Design the block that brings 1,000 A, without a pause, from two welding leads into a submerged-arc torch.

Datum: the torch's axis, upright. The torch is a 24 mm copper tube that stands 47 mm out of an insulating holder; the block grips it there. Each lead ends in a lug with a palm 37 mm wide and 6.5 mm thick, for an M12 bolt, and its 26 mm cable rises straight up. Both lugs must be on the inboard side, because the workpiece's flange passes on the other.

A steel carrier stands 69 mm behind the axis and a frame plate 140 mm in front; the block is live and must touch neither. The torch must come out with hand tools. 60 a year, two per machine.

Copper carries the current without heating much: a 40 x 40 mm bar has 1,600 mm2, so 1,000 A is 0.6 A/mm2. The 40 mm height also fits the 47 mm of free torch.

The torch passes through a 24.1 mm bore, 20 mm from the rear end, and an M8 screw from the outboard side clamps it. That leaves 49 mm to the carrier.

Each lead gets its own M12 thread in the inboard face, 37 and 79 mm ahead of the torch. At 42 mm apart the 37 mm palms clear each other by 5 mm, and both lie flat on copper. The bar is 120 mm long and ends 40 mm short of the frame plate.

It is sawn from square bar, then drilled and tapped; no other face needs work.

CAD program (CadQuery, mm):

```python
"""Torch clamp. Along Z; the torch passes along Y, and both welding leads are bolted to the +X side.

z = 0 is the rear end, 20 behind the torch's axis; +Z points forward and +X inboard.
"""

import cadquery as cq

WIRE_Y = -540
CLAMP = 40
CLAMP_BACK = WIRE_Y + 20
CLAMP_LEN = 120
LEADS_Y = (-577, -619)
TORCH_D = 24

result = (
    cq.Workplane("XY")
    .rect(CLAMP, CLAMP)
    .extrude(CLAMP_LEN)
    .copyWorkplane(cq.Workplane("XZ", origin=(0, CLAMP / 2, 0)))
    .pushPoints([(0, CLAMP_BACK - WIRE_Y)])
    .circle((TORCH_D + 0.1) / 2)
    .cutBlind(CLAMP)
    .copyWorkplane(cq.Workplane("YZ", origin=(-CLAMP / 2, 0, 0)))
    .pushPoints([(0, CLAMP_BACK - WIRE_Y)])
    .circle(8 / 2)
    .cutBlind(CLAMP / 2)
    .copyWorkplane(cq.Workplane("YZ", origin=(-CLAMP / 2, 0, 0)))
    .pushPoints([(0, CLAMP_BACK - y) for y in LEADS_Y])
    .circle(12 / 2)
    .cutBlind(CLAMP)
)
```
